- Cylinder, finger carrier and mount of a small air gripper. Depths run from the rear face, x across the width, y through the thickness, from the bore axis.
- Room: 24 × 12 × 40 mm.
- Host: 7 h9 spigot, 1.3 deep; M3 screws along y at x ±6, depth 25.5; M3 air fittings on the +x side.
- Two sensors at −x: 4 mm round, 22 long, 3 mm mouths, 4.8 apart, 3 mm proud at the rear.
- Cap: 6.9 flange seated at 2.8, 5.93 plug to 5.0, under a 7 × 0.4 retaining ring at 1.5.
- 6 mm piston; seal 6.16 free, fitted from the front, working at 7.5–11.5.
- Rod holder: 6.96, shoulder at 19.5, nose to 18.5. Lock ring: 7.03, depth 25.5–27.5, struck forwards with 240 N.
- Fingers: 3.92 thick, 2 mm pins at x ±7, depth 31.5; arms reach back to 28.8. Roller 6.8 long along y.
- Label 5 × 18.
- 0.6 MPa; 12,000 a year.

The sensors need a non-magnetic wall, and the bore needs a hard skin. I use extruded 6061-T6, sawn, machined and hard anodised. The section is 20 × 10 mm, with a 0.2 mm deep band that keeps the label below the face.

The sensor grooves stop at 22.5 mm, because further on they would meet a mounting thread and a pivot hole.

The bore is stepped from both ends. The cylinder is cut to 6.03 mm, since the coat closes it by 0.025. The closing port opens into a 6.4 mm relief, which the 6.16 mm seal passes without touching. The 7 mm seat leaves 1.3 mm of wall under the band.

A 4 mm slot leaves two 3 mm cheeks for the pins. Inside it the bore widens to 7.6 mm, which clears the roller and keeps it in endwise.

Once the lock ring is home, two dents in the slot's floor push lips over it. They are 3 mm wide and 0.5 thick, so 240 N shears them at about 80 MPa.

CAD program (FreeCAD, mm):

```python
"""Body. Origin: middle of the finger end. The seat's mouth is staked over the lock at two places, in line with the slot."""

import FreeCAD as App
import Part
from FreeCAD import Vector
from math import radians, sqrt, tan

BODY_W, BODY_T, BODY_L = 20, 10, 35.5
CORNER_R, EDGE = 0.4, 0.2
BAND_W, BAND_DEPTH, BAND_FLANK = 6.4, 0.2, 0.2
SEAM_W, SEAM_DEPTH = 0.4, 0.1  # fine line that the extrusion carries along the switch side
SLOT_W, SLOT_DEPTH = 4, 7.2
PIVOT_X, PIVOT_H = 7, 4
PIN_HOLE_D, PIN_SINK_D = 2, 2.4
M3, M3_PITCH, M3_SINK_D = 3, 0.5, 3.5
MOUNT_X, MOUNT_AT = 6, 25.5  # M3 x 0.5 mounting threads
WITNESS_D, WITNESS_X, WITNESS_H, WITNESS_DEPTH = 1, 8.8, 1.1, 1.2
DRILL_POINT, LEAD_ANGLE = 118, 30
BORE_D, BORE_LEAD = 6, 0.2
BORE_CUT_D = BORE_D + 0.03  # 6 H8 when anodised and polished
LOCATOR_D, RECESS_DEPTH = 7, 1.5  # the host's 7 h9 locating spigot
RECESS_D = LOCATOR_D + 0.04  # 7.015 when anodised, near the middle of 7 H9
CLIP_GROOVE_D, CLIP_GROOVE_W = RECESS_D + 0.3, 0.5  # for a 7 mm internal retaining ring
CAP_SEAT_AT = 2.8
RELIEF_D, RELIEF_AT = BORE_D + 2 * BORE_LEAD, 15.5  # the piston seal passes the closing port here without touching
SEAT_D, SEAT_AT = 7, 19.5  # H7 and left bare, for the rod holder and its lock; its floor ends the lock's press
UNDERCUT_D, UNDERCUT_W = SEAT_D + 0.2, 1  # the reamer's run-out
ENTRY_D = 7.6  # lets the lock pass between the cheeks, and keeps the roller in endwise
PORTS = {"open": (0.8, 5.5), "close": (-0.8, 17)}  # y and depth of the M3 x 0.5 air ports
PORT_THREAD, PORT_DEPTH, ORIFICE_D = 4, 5, 1
GROOVE_D, GROOVE_X, GROOVE_Y, GROOVE_L, MOUTH_W = 4, -7.5, 2.4, 22.5, 3
HOLDER_BARREL_L = 6
HOLDER_AT = SEAT_AT + HOLDER_BARREL_L
LOCK_L = 2
STAKE_D, STAKE_DEPTH, STAKE_ANGLE = 8.1, 0.3, 50  # two dents of a forked punch in the slot's floor
STAKE_LIP = 0.3  # their metal lies over the lock and bears the blows of the opening stop
ORIGIN, Z_AXIS = Vector(0, 0, 0), Vector(0, 0, 1)


def point_length(d):
    """Length of a twist drill's point."""
    return d / 2 / tan(radians(DRILL_POINT / 2))


def lead_length(step):
    """Length of a lead-in cone that widens by step a side."""
    return step / tan(radians(LEAD_ANGLE))


def half_section(outline):
    """The face that is revolved about Z, from (diameter, z) corners."""
    points = [Vector(d / 2, 0, z) for d, z in outline]
    return Part.Face(Part.makePolygon(points + points[:1]))


def gland(outer_d, root_d, middle, width):
    """Corners of the retaining ring's groove, going up."""
    low, high = middle - width / 2, middle + width / 2
    return [(outer_d, low), (root_d, low), (root_d, high), (outer_d, high)]


def body_section():
    """The extruded profile, with a shallow band along each wide face."""
    x, y, r = BODY_W / 2, BODY_T / 2, CORNER_R
    floor = BAND_W / 2 - BAND_FLANK
    inset = r * (1 - sqrt(0.5))  # from the sides to the middle of a corner's arc
    wide_face = Part.makePolygon([
        Vector(x - r, y, 0), Vector(BAND_W / 2, y, 0), Vector(floor, y - BAND_DEPTH, 0),
        Vector(-floor, y - BAND_DEPTH, 0), Vector(-BAND_W / 2, y, 0), Vector(r - x, y, 0),
    ])
    corner_1 = Part.Arc(Vector(r - x, y, 0), Vector(inset - x, y - inset, 0), Vector(-x, y - r, 0)).toShape()
    side = Part.makeLine(Vector(-x, y - r, 0), Vector(-x, r - y, 0))
    corner_2 = Part.Arc(Vector(-x, r - y, 0), Vector(inset - x, inset - y, 0), Vector(r - x, -y, 0)).toShape()
    half = wide_face.Edges + [corner_1, side, corner_2]
    return Part.Face(Part.Wire(half + [edge.rotated(ORIGIN, Z_AXIS, 180) for edge in half]))


def seam_section():
    """The fine vee along the switch side, in line with the far groove."""
    x = -BODY_W / 2
    return Part.Face(Part.makePolygon([
        Vector(x, GROOVE_Y - SEAM_W / 2, 0), Vector(x + SEAM_DEPTH, GROOVE_Y, 0),
        Vector(x, GROOVE_Y + SEAM_W / 2, 0), Vector(x, GROOVE_Y - SEAM_W / 2, 0),
    ]))


def groove_mouth(y):
    """The round-ended opening of a switch groove."""
    r, bottom = MOUTH_W / 2, BODY_L - GROOVE_L
    left, right = Vector(GROOVE_X, y - r, bottom + r), Vector(GROOVE_X, y + r, bottom + r)
    end = Part.Arc(left, Vector(GROOVE_X, y, bottom), right).toShape()
    sides = Part.makePolygon([right, Vector(GROOVE_X, y + r, BODY_L), Vector(GROOVE_X, y - r, BODY_L), left])
    return Part.Face(Part.Wire([end] + sides.Edges)).extrude(Vector(-GROOVE_D, 0, 0))


def countersink(d, point, direction):
    """A 90 degree countersink of diameter d at the surface."""
    return Part.makeCone(d / 2, 0, d / 2, point, direction)


def body_blank():
    """The body before it is staked and its switch grooves are cut."""
    clip_top, lead = BODY_L - RECESS_DEPTH, lead_length((RELIEF_D - BORE_CUT_D) / 2)
    cap_seat, relief, seat = (BODY_L - at for at in (CAP_SEAT_AT, RELIEF_AT, SEAT_AT))
    body = body_section().extrude(Vector(0, 0, BODY_L))
    end_edges = [e for e in body.Edges if abs(e.CenterOfMass.z - BODY_L / 2) > 1]
    body = body.makeChamfer(EDGE, end_edges)
    body = body.cut(seam_section().extrude(Vector(0, 0, BODY_L)))

    # Stepped bore: entry, seat of lock and holder, port relief, cylinder, cap seat, clip groove, recess
    body = body.cut(half_section([
        (0, 0), (ENTRY_D, 0), (ENTRY_D, SLOT_DEPTH),
        (SEAT_D + 2 * BORE_LEAD, SLOT_DEPTH), (SEAT_D, SLOT_DEPTH + lead_length(BORE_LEAD)),
        (SEAT_D, seat - UNDERCUT_W), (UNDERCUT_D, seat - UNDERCUT_W), (UNDERCUT_D, seat),
        (RELIEF_D, seat), (RELIEF_D, relief), (BORE_CUT_D, relief + lead),
        (BORE_CUT_D, cap_seat - lead), (RELIEF_D, cap_seat), (RECESS_D, cap_seat),
        *gland(RECESS_D, CLIP_GROOVE_D, clip_top - CLIP_GROOVE_W / 2, CLIP_GROOVE_W),
        (RECESS_D, BODY_L - EDGE), (RECESS_D + 2 * EDGE, BODY_L), (0, BODY_L),
    ]).revolve(ORIGIN, Z_AXIS, 360))

    # Finger slot
    body = body.cut(Part.makeBox(BODY_W, SLOT_W, SLOT_DEPTH, Vector(-BODY_W / 2, -SLOT_W / 2, 0)))

    # Mounting threads and pivot holes, countersunk on both faces
    for x, z, hole_d, sink_d in (
        (-MOUNT_X, BODY_L - MOUNT_AT, M3, M3_SINK_D),
        (MOUNT_X, BODY_L - MOUNT_AT, M3, M3_SINK_D),
        (-PIVOT_X, PIVOT_H, PIN_HOLE_D, PIN_SINK_D),
        (PIVOT_X, PIVOT_H, PIN_HOLE_D, PIN_SINK_D),
    ):
        body = body.cut(Part.makeCylinder(hole_d / 2, BODY_T, Vector(x, -BODY_T / 2, z), Vector(0, 1, 0)))
        for side in (-1, 1):
            body = body.cut(countersink(sink_d, Vector(x, side * BODY_T / 2, z), Vector(0, -side, 0)))
    body = body.cut(Part.makeCylinder(
        WITNESS_D / 2, WITNESS_DEPTH, Vector(WITNESS_X, -BODY_T / 2, WITNESS_H), Vector(0, 1, 0)))

    # Air ports: thread, core hole and a fine drilling into the bore
    core_d = M3 - M3_PITCH
    inward = Vector(-1, 0, 0)
    for y, at in PORTS.values():
        mouth = Vector(BODY_W / 2, y, BODY_L - at)
        body = body.cut(Part.makeCylinder(M3 / 2, PORT_THREAD, mouth, inward))
        body = body.cut(countersink(M3_SINK_D, mouth, inward))
        body = body.cut(Part.makeCylinder(core_d / 2, PORT_DEPTH, mouth, inward))
        body = body.cut(Part.makeCylinder(ORIFICE_D / 2, BODY_W / 2, mouth, inward))
        body = body.cut(Part.makeCone(core_d / 2, 0, point_length(core_d), mouth + inward * PORT_DEPTH, inward))
    return body.removeSplitter()


dent_floor, lock_face, lip_d = SLOT_DEPTH + STAKE_DEPTH, BODY_L - HOLDER_AT - LOCK_L, SEAT_D - 2 * STAKE_LIP
dent = half_section([(lip_d, SLOT_DEPTH), (STAKE_D, SLOT_DEPTH), (STAKE_D, dent_floor), (lip_d, dent_floor)])
lip = half_section([(lip_d, dent_floor), (STAKE_D, dent_floor), (STAKE_D, lock_face), (lip_d, lock_face)])
body = body_blank()
for start in (-STAKE_ANGLE / 2, 180 - STAKE_ANGLE / 2):
    body = body.cut(dent.rotated(ORIGIN, Z_AXIS, start).revolve(ORIGIN, Z_AXIS, STAKE_ANGLE))
    body = body.fuse(lip.rotated(ORIGIN, Z_AXIS, start).revolve(ORIGIN, Z_AXIS, STAKE_ANGLE)).removeSplitter()

# Switch grooves: two blind drillings, opened by round-ended mouths
groove_bottom, groove_point = BODY_L - GROOVE_L, point_length(GROOVE_D)
for y in (-GROOVE_Y, GROOVE_Y):
    body = body.cut(Part.makeCylinder(GROOVE_D / 2, GROOVE_L, Vector(GROOVE_X, y, groove_bottom)))
    body = body.cut(Part.makeCone(0, GROOVE_D / 2, groove_point, Vector(GROOVE_X, y, groove_bottom - groove_point)))
    body = body.cut(groove_mouth(y))

result = body
Part.show(result)
```
